We need a seat for a robot's drive battery, on top of its narrow tail. Quantity: two a year.

Datum: a point on the tail's flat upper face, 34 mm from its end; +x points to that end.
- The tail is 50 mm wide, and its face is flat from x = -39 to +34.
- M3 holes through the tail at (-8, -12) and (8, 12).
- At (22.9, 0) a castor's M3 nut, 6.4 mm across corners, and its stud stand up to 3 mm above the face.
- Battery: two round cells side by side, 68 x 37 x 19 mm over all, its long sides fully rounded, 96 g, in a soft sleeve, with a 1 mm rubber sheet under it.
- Two nylon ties, 2.5 x 1 mm, hold the battery. They must be replaceable with the plate still on the tail.

Nothing hard may press into the battery, and it mustn't slide when the robot starts, stops or spins.

The battery lies in a pocket with walls 5 mm high and 1.7 thick, 0.3 mm larger all round than its length and width. The end walls stop it sliding lengthwise. Its long sides are round, though, and 2.4 mm clear of the side walls' upper edge, so sideways the ties and the rubber must hold it, and the ties have to be drawn snug. At only 5 N in each of their four strands they press it down with 20 N; with a friction of 0.5 on the rubber that holds 10 N, ten times the battery's weight of 0.94 N. The pocket is 72 mm long on a 73 mm flat, which puts its middle at x = -2.

The floor is 3.2 mm thick, so that the castor's nut and stud stay below its surface in a 7.2 mm hole. The two fixing screws are countersunk for the same reason.

The ties pass under the floor in grooves 3.2 mm wide and 1.4 deep. Once the plate is screwed down, the tail closes these from below. Each groove therefore ends in a 30 degree ramp outside the pocket, down which a new tie can be fed and out at the other side. The plate is 58 mm wide, which leaves room for the ramps.

I print it in PETG, flat with the pocket up; the grooves are short bridges.

The model, in build123d:

```python
"""Tail plate. The pack lies in a pocket, under two ties that pass beneath its floor."""

import math
from build123d import *

UP = (Align.CENTER, Align.CENTER, Align.MIN)
SIDES = (-1, 1)  # along x: towards the tail's root, towards its end
FREE = 0.3
LEAD_IN = 0.5
M3_CLEAR = 3.4
WHEEL_D = 60
AXLE_Z = WHEEL_D / 2
LEAN = 3.4  # the body leans back about the axle and rests on its tail; heights below are those of the upright body
BODY = Pos(0, 0, AXLE_Z) * Rot(0, LEAN, 0) * Pos(0, 0, -AXLE_Z)
CLEARANCE = 15.5
TAIL_X = 28
TAIL_T = 3
TAIL_ROOT, TAIL_R, TAIL_RISE, TAIL_END = 34, 480, 10, 78  # flat length, radius and angle of the curve, straight end
TAIL_PLATE_L, TAIL_PLATE_W, TAIL_PLATE_T = 68, 58, 3.2
TAIL_PLATE_SCREWS = [(-8, -12), (8, 12)]
TAIL_PLATE_S = TAIL_END - TAIL_PLATE_L / 2
SEAT_X = TAIL_ROOT + TAIL_R * math.sin(math.radians(TAIL_RISE))
SEAT_Z = TAIL_R * (1 - math.cos(math.radians(TAIL_RISE)))
TAIL_SEAT = Location((SEAT_X, 0, SEAT_Z), (0, -TAIL_RISE, 0))  # where the straight end begins, on its upper face
TAIL = BODY * Pos(TAIL_X, 0, CLEARANCE)
CASTER_POST_L = 8
CASTER_BALL = 6
CASTER_DROP = 8
CASTER_S = (CASTER_BALL / 2 - (TAIL * TAIL_SEAT * Pos(0, 0, -TAIL_T - CASTER_POST_L - CASTER_DROP)).position.Z) / math.sin(math.radians(TAIL_RISE - LEAN))  # where its ball meets the floor
PACK_L = 68
PACK_W = 37
PACK_X = -2
POCKET_WALL = 1.7
POCKET_H = 5
PACK_TIE_PITCH, TIE_GROOVE = 32, (3.2, 1.4)
TIE_RAMP = 30  # degrees, at both ends of each groove

length, width = PACK_L + 2 * FREE, PACK_W + 2 * FREE
groove_w, groove_h = TIE_GROOVE
ties = [PACK_X + s * PACK_TIE_PITCH / 2 for s in SIDES]
side, run = width / 2 + POCKET_WALL, TAIL_PLATE_T / math.tan(math.radians(TIE_RAMP))
with BuildPart() as plate:
    with BuildSketch():
        RectangleRounded(TAIL_PLATE_L, TAIL_PLATE_W, 1.5)
    extrude(amount=TAIL_PLATE_T)
    with Locations((PACK_X, 0)):
        Box(length + 2 * POCKET_WALL, width + 2 * POCKET_WALL, TAIL_PLATE_T + POCKET_H, align=UP)
        with Locations((0, 0, TAIL_PLATE_T)):
            Box(length, width, POCKET_H, align=UP, mode=Mode.SUBTRACT)
    chamfer(plate.faces().sort_by(Axis.Z)[-1].inner_wires()[0].edges(), LEAD_IN)
    with Locations(*[(x, 0) for x in ties]):
        Box(groove_w, PACK_W, groove_h, align=UP, mode=Mode.SUBTRACT)
        with GridLocations(1, PACK_W + FREE + POCKET_WALL, 1, 2):
            Box(groove_w, FREE + POCKET_WALL, TAIL_PLATE_T + POCKET_H, align=UP, mode=Mode.SUBTRACT)
    with BuildSketch(*[Plane.YZ.offset(x) for x in ties]):  # ramps lead each tie in and out once the tail closes its groove
        Polygon((side, 0), (side + run, TAIL_PLATE_T), (side, TAIL_PLATE_T), align=None)
        mirror(about=Plane.YZ)
    extrude(amount=groove_w / 2, both=True, mode=Mode.SUBTRACT)
    with Locations(*[(x, y, TAIL_PLATE_T) for x, y in TAIL_PLATE_SCREWS]):
        CounterSinkHole(M3_CLEAR / 2, 3.36, counter_sink_angle=90)
    with Locations((CASTER_S - TAIL_PLATE_S, 0)):
        Hole(3.6)  # round the caster's nut

result = plate.part
```
